In a paint sprayer's motor housing, this piece must make the fan draw its air through the motor's windings and keep the warm air from returning to the intake side. From the motor's rear end face as datum, the iron lies 36 to 80 mm ahead, 78 mm across with flats 62 mm apart at top and bottom, and lets air through in two passages of 12 by 28 mm beside the armature; two M4 threads, 8 mm deep, stand 33 mm left and right of the axis; and a 66 mm radial fan has its open vane edges 7 mm behind. The housing's inside there is about 127 mm wide, narrows to 84 at its floor, reaches 65 mm below and 66 above the axis, and steps inward by about 4 mm on each side, 4 to 37 mm above the axis, where the outer face has a recess. The windings run hot on mains voltage; 30,000 a year.

Hot windings at mains voltage ask for a flame-retardant plastic that stays stiff when warm, so I mould it in PA6-GF30 V0. A 2.5 mm plate follows the housing's inside with 0.6 mm of gap, which lets the housing slide over it. But that gap is about 470 mm long, so 280 mm², and warm air leaks back through it to the intake side: as drawn, the plate misses that need. A self-adhesive strip of V0 silicone foam, 2.5 mm wide and 1.5 mm thick, must go round the plate's edge; the housing squeezes it to 0.6 mm and so shuts the gap.

From the plate a duct runs 44 mm forward and overlaps the iron by 8 mm. It follows the iron's round and flat sides with up to 1 mm of clearance. Its bore widens by 0.5 mm a side towards the mouth as draft, and the wall thins from 2.5 to 1.5 mm. The gap left round the iron is about 240 mm long and 0.9 mm wide, so 220 mm² against 670 mm² in the two passages: by area, about three quarters of the air now reaches the fan along the armature, and a quarter slips past outside the iron.

Behind the plate a collar with a 52 mm eye ends 1 mm short of the vanes. Two 4.5 mm holes take the screws.

The model, in CadQuery:

```python
"""Fan shroud. Its plate parts the cool side of the housing from the warm one. Its duct fits over the motor's iron, so the fan draws through the windings."""

from math import radians, sqrt, tan
import cadquery as cq

CREASE = (41, (52.5, 154), (76.5, 207), (75, 283), (66, 298), 308, 0.5, 1.5)
TAIL = (196, (37, 162.5), (58, 208), (58, 277), (53, 283), 284.5, 0.2, 0.2)
HOUSING_WALL = 2.5
DRAFT = 1.5
PANEL = [(53, 231, 266, 8), (191, 229, 261, 1.2)]  # its floor at each end: y, low and high edge, depth
MOTOR = (0, 226)
PLATE_Y = 17
PLATE_T = 4
MOTOR_Y = PLATE_Y + PLATE_T
MOTOR_L = 110
SHROUD_T = 2.5
SHROUD_SCREWS = [(-33, 0), (33, 0)]
STACK_D, STACK_FLATS, DUCT_L = 78, 62, 44
FAN_EYE = 52
FAN_GAP = 7


def at_y(y):
    """The upright plane at depth y, seen from the front."""
    return cq.Workplane("XZ", origin=(0, y, 0))


def slope(angle):
    return tan(radians(angle))


def turn(*outline):
    """Revolves an outline of (diameter, y) corners, closed along the y axis."""
    corners = [(0, outline[0][1]), *[(d / 2, y) for d, y in outline], (0, outline[-1][1])]
    return cq.Workplane("XY").polyline(corners).close().revolve(360, (0, 0), (0, 1))


def section(row, wall, shift=0):
    """One shell section, drawn in by wall and moved back by shift."""
    y, bottom, waist, shoulder, top, crown, belly, side = row
    return (
        at_y(y + shift)
        .moveTo(*top)
        .sagittaArc(shoulder, side / 2)
        .sagittaArc(waist, side)
        .sagittaArc(bottom, belly)
        .lineTo(-bottom[0], bottom[1])
        .sagittaArc((-waist[0], waist[1]), belly)
        .sagittaArc((-shoulder[0], shoulder[1]), side)
        .sagittaArc((-top[0], top[1]), side / 2)
        .threePointArc((0, crown), top)
        .close()
        .offset2D(-wall, "intersection")
        .val()
    )


def skin(*wires):
    return cq.Workplane(obj=cq.Solid.makeLoft(list(wires), True))


def side_x(y):
    """Half the width of the motor housing behind its crease."""
    f = (y - CREASE[0]) / (TAIL[0] - CREASE[0])
    return CREASE[2][0] + (TAIL[2][0] - CREASE[2][0]) * f


def panel(wall):
    """The recess in a side of the motor housing. Inside, it runs on to the back wall."""
    def edge(rise):
        flare = 1.15 * rise + 0.4 * wall
        front, back = [
            [
                (side_x(y + way * wall / 2) - depth - wall + rise, y + way * (wall + rise / 20), z)
                for z in (low - flare, high + flare)
            ]
            for (y, low, high, depth), way in zip(PANEL, (-1, 3))
        ]
        return cq.Wire.makePolygon([cq.Vector(*p) for p in front + back[::-1]], close=True)

    return skin(edge(0), edge(12))


def housing_form(wall):
    """The room inside the motor housing, from its crease to its tail."""
    recess = panel(wall)
    return (
        skin(section(CREASE, wall), section(TAIL, wall, -wall / 2))
        .cut(recess)
        .cut(recess.mirror("YZ"))
    )


def stack(y, grow):
    """The outline of the motor's iron at y."""
    r = STACK_D / 2 + grow
    h = STACK_FLATS / 2 + grow
    x = sqrt(r**2 - h**2)
    return (
        at_y(y)
        .moveTo(-x, h)
        .lineTo(x, h)
        .threePointArc((r, 0), (x, -h))
        .lineTo(-x, -h)
        .threePointArc((-r, 0), (-x, h))
        .close()
        .val()
    )


plate = (
    housing_form(HOUSING_WALL + 0.6)
    .translate((0, -MOTOR_Y - MOTOR_L, -MOTOR[1]))
    .intersect(cq.Workplane("XY").box(200, SHROUD_T, 200, centered=(True, False, True)))
)
duct = skin(stack(0, 3), stack(-DUCT_L, 2.5)).cut(skin(stack(0, 0.5), stack(-DUCT_L, 1)))
collar = turn((FAN_EYE + 4.5 + 2 * slope(DRAFT) * (FAN_GAP - 1), 0), (FAN_EYE + 4.5, FAN_GAP - 1))
eye = turn((FAN_EYE + 0.5, 0), (FAN_EYE, FAN_GAP))
screws = at_y(0).pushPoints(SHROUD_SCREWS).circle(4.5 / 2).extrude(-SHROUD_T)

result = plate.union(duct).union(collar).cut(eye).cut(screws)
```
